At push-off a 125 kg wearer puts 1,533 N through the front of a prosthetic foot's keel onto the ball of the foot, and this part cushions the keel there. Its neighbours are a flat toe strip above, underside 9 mm over the ground, and a level seat in the sole below, at 4 mm; the keel over the strip is 44 mm wide, starts to curve upward 96 mm ahead of the ankle bolt and ends at 118 mm, while the ball's lowest point is at 115 mm. Foam surrounds it on all sides, the toes ahead must still bend, and the yearly need is 5,000.

Both neighbours are flat and 5 mm apart, so a piece of sheet does the job. Natural rubber of 50 Shore A is soft enough to cushion and recovers between steps. A steel-rule die cuts it in one stroke.

The pad runs from 91 to 131 mm ahead of the bolt. It begins behind the start of the keel's curve and reaches 13 mm past the nose, so the load stays on rubber as the foot rolls forward. It is 45 mm wide at the back and 47 mm in front, a little more than the keel.

Once the toes have rolled up onto the keel's curve, about 1,130 mm² lies under the keel, a mean of 1.4 MPa; with the toes flat, the load gathers toward the back. I expect it to be squeezed by a little under a fifth, to be confirmed on test. The corners have a 6 mm radius.

The model, in FreeCAD:

```python
"""Ball pad.

The ankle bolt is at x = y = 0, and the toes point to -x, the little toe on the +y side.
z = 0 is the pad's underside, 4 mm over the ground.
"""

import FreeCAD as App
import Part
from FreeCAD import Vector

STRIP_R = 6
PAD_T = 5
PAD = [(-91, -22), (-91, 23), (-131, 25), (-131, -22)]
UP = Vector(0, 0, 1)

# Rubber of 50 Shore A, which carries the keel's nose on the sole
outline = Part.makePolygon([Vector(x, y, 0) for x, y in PAD + PAD[:1]])
pad = Part.Face(outline).extrude(UP * PAD_T)
upright_edges = [e for e in pad.Edges if e.BoundBox.ZLength > PAD_T / 2]
pad = pad.makeFillet(STRIP_R, upright_edges)

result = pad
Part.show(result)
```
